Its job is to squeeze a slit wedge onto a Ø30 spindle body so that the spindle can't slip in its pivot ring. Take the pivot ring's lower face as zero and measure downward.

The wedge's broad end, Ø35.5, lies at zero. It tapers at 15° per side to Ø31.75 at 7 mm. The pivot ring has six M3 threads on a 41.5 mm circle, 8 mm deep; the screws are 16 mm long with Ø5.5 heads and are tightened to 0.8 N m. All this swings 5° with the spindle about a point 4 mm above zero, inside a fixed Ø53 opening, and the screw heads are reached from below. The joint must hold 60 N along the spindle and 0.2 N m round it. The space is greasy and may see some dust. We need one per tool, 500 a year.

Six M3 screws at 0.8 N m pull about 1.3 kN each, 8 kN together. With friction of 0.12 on the 15° cone, that stretches the ring with about 3.2 kN of hoop tension. Through a screw hole some 33 mm² of section is left, so the stress is about 95 MPa. C45 carries this without hardening. The ring is turned from tube, drilled in a jig and blackened.

The cone matches the wedge and has a mouth of Ø35.0, so the ring stands 1 mm off the pivot ring. That gap is the tightening travel, and closing it would shrink the wedge by 0.54 mm on diameter, well over the clearance of a sliding fit.

At 8 mm thick, plus the gap, the ring leaves 7 mm of each 16 mm screw in its thread. The outside is Ø48: it covers the screw heads, which reach Ø47, and swings clear of the Ø53 opening. The end bore of Ø31.2 stays off the spindle.

The part in FreeCAD (millimetres):

```python
"""Tightening ring. z = 0 is its upper face, 1 mm below the pivot ring's lower face; z points up, so the ring lies below 0."""

from math import cos, radians, sin, tan

import FreeCAD as App
import Part
from FreeCAD import Vector

EDGE = 0.3
SCREW_HOLE = 3.4
SCREW_COUNT = 6
SCREW_START = 15
WEDGE_D = 35.5
WEDGE_ANGLE = 15
TIGHTENER_D, TIGHTENER_T, TIGHTENER_GAP, TIGHTENER_BORE = 48, 8, 1, 31.2
LOCK_SCREW_PCD = 41.5


def half_section(*corners):
    """Half the section of a round piece. A corner is (diameter, z), with a third size if it is chamfered."""
    points = [Vector(d / 2, 0, z) for d, z, *_ in corners]
    outline = []
    for i, (d, z, *size) in enumerate(corners):
        point = points[i]
        if size:
            for neighbour in (points[i - 1], points[(i + 1) % len(points)]):
                outline.append(point + (neighbour - point).normalize() * size[0])
        else:
            outline.append(point)
    return Part.Face(Part.makePolygon(outline + outline[:1]))


def flare(length, angle):
    """How much a cone of this half angle grows in diameter over a length."""
    return 2 * length * tan(radians(angle))


def screw_circle(pcd, z):
    angles = [radians(SCREW_START + i * 360 / SCREW_COUNT) for i in range(SCREW_COUNT)]
    return [Vector(pcd / 2 * cos(a), pcd / 2 * sin(a), z) for a in angles]


mouth = WEDGE_D - flare(TIGHTENER_GAP, WEDGE_ANGLE)
cone_l = (mouth - TIGHTENER_BORE) / flare(1, WEDGE_ANGLE)
ring = half_section(
    (TIGHTENER_BORE, -TIGHTENER_T, EDGE), (TIGHTENER_D, -TIGHTENER_T, EDGE), (TIGHTENER_D, 0, EDGE),
    (mouth, 0), (TIGHTENER_BORE, -cone_l)).revolve(Vector(0, 0, 0), Vector(0, 0, 1), 360)
holes = [Part.makeCylinder(SCREW_HOLE / 2, TIGHTENER_T + 2, point)
         for point in screw_circle(LOCK_SCREW_PCD, -TIGHTENER_T - 1)]
ring = ring.cut(holes)

result = ring
Part.show(result)
```
